A press wheel rolls along steel beams with 50 kN on it. Two cheeks hang from a mounting plate and hold its axle. The axle's axis is the datum.

- The mounting plate's underside is 70 above and 220 long in the rolling direction. The cheek is welded to it.
- Axle: 40 mm diameter, not turning, to be locked in the cheek. A 64 mm end washer lies on the outer face.
- Wheel: 125 diameter and 100 wide. The cheeks' inner faces are 110 apart.
- A 12 mm stiffening rib meets the middle of the outer face, from 38 to 70 above.
- Load: 25 kN upward on each cheek, and 5 kN sideways at the wheel's rim, shared by both.
- Flanges up to 800 wide pass under the wheel, 62.5 below the axis, and must not touch the cheek.
- 120 pieces a year.

Seen from the side, the cheek is broad where it is welded and small where the work passes. The top edge is 200 long. Straight flanks run down to a 40 mm radius round the axle, which stays 22.5 mm above the work and backs the whole end washer.

The thickness is 20 mm. The axle then bears 25 kN / (40 x 20) = 31 MPa. The sideways load makes 5 kN x 132.5 mm = 0.66 kN m at the weld. Half of that on a 200 x 20 section is 25 MPa, before the rib helps. S355 leaves ample reserve for knocks.

An M8 hole from below takes a set screw that locks the axle. The outline is laser-cut. The 40 mm seat is bored only after both cheeks are welded to their plate, in one pass, so that the axle enters without force.

CAD program (build123d, mm):

```python
"""Fork cheek."""

import math
from build123d import *

B2208 = (40, 80, 28)
FORK_X = (55, 75)
FORK_TOP = 200
FORK_R = 40
WHEEL_DROP = 70
UP = (Align.CENTER, Align.CENTER, Align.MIN)
CUT = Mode.SUBTRACT


def holes(d, points):
    with Locations(*points):
        Circle(d / 2, mode=CUT)


def polar(r, angle):
    return r * math.cos(math.radians(angle)), r * math.sin(math.radians(angle))


def drilled(d, depth, points, along):
    """Holes from the points, in the direction along."""
    with Locations(*(Plane(origin=p, z_dir=along) for p in points)):
        Cylinder(d / 2, depth, align=UP, mode=CUT)


reach = math.hypot(FORK_TOP / 2, WHEEL_DROP)
x, y = polar(FORK_R, math.degrees(math.atan2(WHEEL_DROP, FORK_TOP / 2) - math.acos(FORK_R / reach)))
with BuildPart() as part:
    with BuildSketch():
        with BuildLine():
            Polyline((x, y), (FORK_TOP / 2, WHEEL_DROP), (-FORK_TOP / 2, WHEEL_DROP), (-x, y))
            ThreePointArc((-x, y), (0, -FORK_R), (x, y))
        make_face()
        holes(B2208[0], [(0, 0)])
    extrude(amount=FORK_X[1] - FORK_X[0])
    drilled(8, FORK_R, [(0, -FORK_R, (FORK_X[1] - FORK_X[0]) / 2)], (0, 1, 0))  # for the axle's set screw

result = part.part
```
